A stepper motor hangs beside an upright ball screw and drives it by an endless belt, and this plate carries the motor. The screw's axis is the datum. The motor's axis lies 67.5 mm behind it, with a 38.1 mm pilot and four M4 threads on a 47.14 mm square. The plate rests on a bearing block with M4 threads 24 mm to each side, at 14 mm in front of and behind the screw. A round cap, 40 mm across, stands up around the screw. A belt guard needs two M3 threads, 26 mm to each side and 28 mm behind the screw. The guard is a box that closes round the plate's edges: inside it is 70.6 mm wide, and reaches from 24.3 mm in front of the screw to 98.3 mm behind it. The motor weighs 1 kg, and the belt pulls with 126 N about 20 mm above the plate's middle. Thirty are needed a year.

An endless belt has a fixed length, so the motor must move to tighten it. The pilot hole and the four screw holes are slots with 3 mm of travel in line with the screw: 1.5 mm toward it, so that the belt is slack while it slides onto the shafts together with both flanged pulleys, and 1.5 mm away from it, to tighten. The pilot slot is 38.3 mm wide, which guides the motor straight while it is pulled back.

The belt pulls above the plate and tries to tip the motor: 126 N x 20 mm = 2.5 N m. At 7.94 mm thick and 70 mm wide (I = 2,920 mm⁴) the plate turns by about 0.04 degrees between block and motor, too little to make the belt climb its flange. The thickness also gives the guard's M3 threads a good hold.

A 41 mm hole passes over the bearing cap, so the plate lies flat on the block. All features are cut through from one side in one clamping of 6061 plate, which is then tumbled and anodised.

CAD program (build123d, mm):

```python
"""Z motor plate: x is up from the bearing block's top, z to the front; the screw's axis stands at y = 0, z = 24."""

from functools import cache, wraps
from types import SimpleNamespace as Sizes
from build123d import *

PLATE_8 = 7.94
BELT_TAKE_UP = 3
NEMA23 = Sizes(size=57, length=76, pilot=38.1, square=(-23.57, 23.57), screw=4, shaft=8, out=21)
Z_SCREW = 24
Z_MOTOR = -43.5
Z_TOP_SCREWS = ((-24, 24), (10, 38))
Z_BOX_SCREWS = ((-26, 26), -4)
Z_BOX = (125, 73, 54)
Z_PLATE = (-74, 48)
Z_CAP = (18, 40)
PITCH = {3: 0.5, 4: 0.7, 5: 0.8, 6: 1, 8: 1.25}
CLEARANCE = {3: 3.4, 4: 4.5, 5: 5.5, 6: 6.6, 8: 9}
AL_6061 = "aluminium 6061-T6"
SILVER = "aluminium"
UP = (0, 0, 1)
RIGHT = (1, 0, 0)
CUT = Mode.SUBTRACT
drawing = Sizes(holes=[], edges=[], drilled=True)


def piece(**entry):
    """Enters a piece in the parts list and keeps its holes and dressed edges; .blank() is the piece before drilling and dressing."""
    def enter(build):
        def run(drilled):
            drawing.holes, drawing.edges, drawing.drilled = [], [], drilled
            shape = build()
            make.holes, make.edges = drawing.holes, drawing.edges
            return shape

        make = cache(wraps(build)(lambda: run(True)))
        make.blank, make.folder = cache(lambda: run(False)), build.__name__[len("make_"):]
        make.name = make.folder.replace("_", " ").capitalize()
        make.entry = entry if "bought" in entry else {"folder": make.folder, **entry}
        return make
    return enter


def made(material, finish, **words):
    return piece(material=material, finish=finish, **words)


def frame(origin=(0, 0, 0), z=UP, x=None):
    return Plane(origin=origin, x_dir=x, z_dir=z).location


def grid(xs, ys, zs):
    xs, ys, zs = (v if isinstance(v, (tuple, list)) else [v] for v in (xs, ys, zs))
    return [(x, y, z) for x in xs for y in ys for z in zs]


def about(middles, offsets):
    return [m + o for m in (middles if isinstance(middles, (tuple, list)) else [middles]) for o in offsets]


def prism(axis, outline, start, end, voids=(), mode=Mode.ADD):
    """Extrudes corners (u, v) or (u, v, radius) along an axis; u and v are the other two axes in their order."""
    plane = {"x": Plane.YZ.offset(start), "y": Plane.XZ.offset(-end), "z": Plane.XY.offset(start)}[axis]
    with BuildSketch(plane, mode=Mode.PRIVATE) as section:
        Polygon(*[p[:2] for p in outline], align=None)
        for u, v, radius in (p for p in outline if len(p) > 2 and p[2]):
            fillet(section.vertices().sort_by_distance((u, v, 0))[0], radius)
        for void in voids:
            Polygon(*void, align=None, mode=CUT)
    extrude(section.sketch, end - start, dir=plane.z_dir, mode=mode)


def block(xs, ys, zs, r=0, axis="z", mode=Mode.ADD):
    """A box between limits (one number: so wide about the middle), its edges along the axis rounded by r."""
    limits = {k: sorted(v) if isinstance(v, (tuple, list)) else (-v / 2, v / 2) for k, v in zip("xyz", (xs, ys, zs))}
    along = limits.pop(axis)
    (u0, u1), (v0, v1) = limits.values()
    prism(axis, [(u0, v0, r), (u1, v0, r), (u1, v1, r), (u0, v1, r)], *along, mode=mode)


def turned(outline, points=((0, 0, 0),), way=UP, mode=Mode.ADD):
    """Revolves corners (diameter, length) about the way, at each point."""
    with BuildPart(mode=Mode.PRIVATE) as body:
        with BuildSketch(Plane.XZ):
            Polygon(*[(d / 2, z) for d, z in outline], align=None)
        revolve(axis=Axis.Z)
    with Locations(*[frame(p, way) for p in points]):
        add(body.part, mode=mode)


def boss(points, way, d, length, mode=Mode.ADD):
    turned([(0, 0), (d, 0), (d, length), (0, length)], points, way, mode)


def drilled(points, way, d, depth, blind=False, mouth=(), **kind):
    """Holes of full diameter to the depth; a blind one ends in the drill's point."""
    drawing.holes += [dict(at=tuple(p), way=tuple(way), d=d, depth=depth, blind=blind, **kind) for p in points]
    if drawing.drilled:
        wall = list(mouth or [(d, 0)])
        wall += [(d, depth)] if wall[-1][1] < depth else []
        turned([(0, 0), *wall, (0, depth + 0.3 * d * blind)], points, way, CUT)


def cleared(points, way, size, through):
    drilled(points, way, CLEARANCE[size], through)


def tapped(points, way, size, depth, blind=True):
    core = round(size - PITCH[size] + 0.01, 1)
    if blind:
        drilled(points, way, core, depth + 3 * PITCH[size], True, [(size, 0), (size, depth), (core, depth)], tap=size, tap_depth=depth)
    else:
        drilled(points, way, core, depth, False, [(size, 0), (size, depth)], tap=size, tap_depth=depth)


def tapped_through(points, way, size, through):
    tapped(points, way, size, through, blind=False)


def slotted(points, d, travel, angle, through, plane=Plane.XY):
    """Slots through a plate that lies on the plane."""
    with BuildSketch(plane, mode=Mode.PRIVATE) as slots:
        with Locations(*[p[:2] for p in points]):
            SlotCenterToCenter(travel, d, rotation=angle)
    extrude(slots.sketch, through, dir=plane.z_dir, mode=CUT)


def pierced(points, d, through, way=UP):
    """Round holes that are cut with the outline."""
    boss([(*p, 0)[:3] for p in points], way, d, through, CUT)


@made(AL_6061, SILVER)
def make_z_motor_plate():
    with BuildPart() as plate:
        block((0, PLATE_8), Z_BOX[1] - 3, Z_PLATE, 2, "x")
        slotted([(0, Z_MOTOR)], NEMA23.pilot + 0.2, BELT_TAKE_UP, 90, PLATE_8, Plane.YZ)
        slotted(grid(NEMA23.square, about(Z_MOTOR, NEMA23.square), 0), CLEARANCE[4], BELT_TAKE_UP, 90, PLATE_8, Plane.YZ)
        pierced([(0, 0, Z_SCREW)], Z_CAP[1] + 1, PLATE_8, RIGHT)
        cleared(grid(0, *Z_TOP_SCREWS), RIGHT, 4, PLATE_8)
        tapped_through(grid(0, *Z_BOX_SCREWS), RIGHT, 3, PLATE_8)
    return plate.part


result = make_z_motor_plate()
```
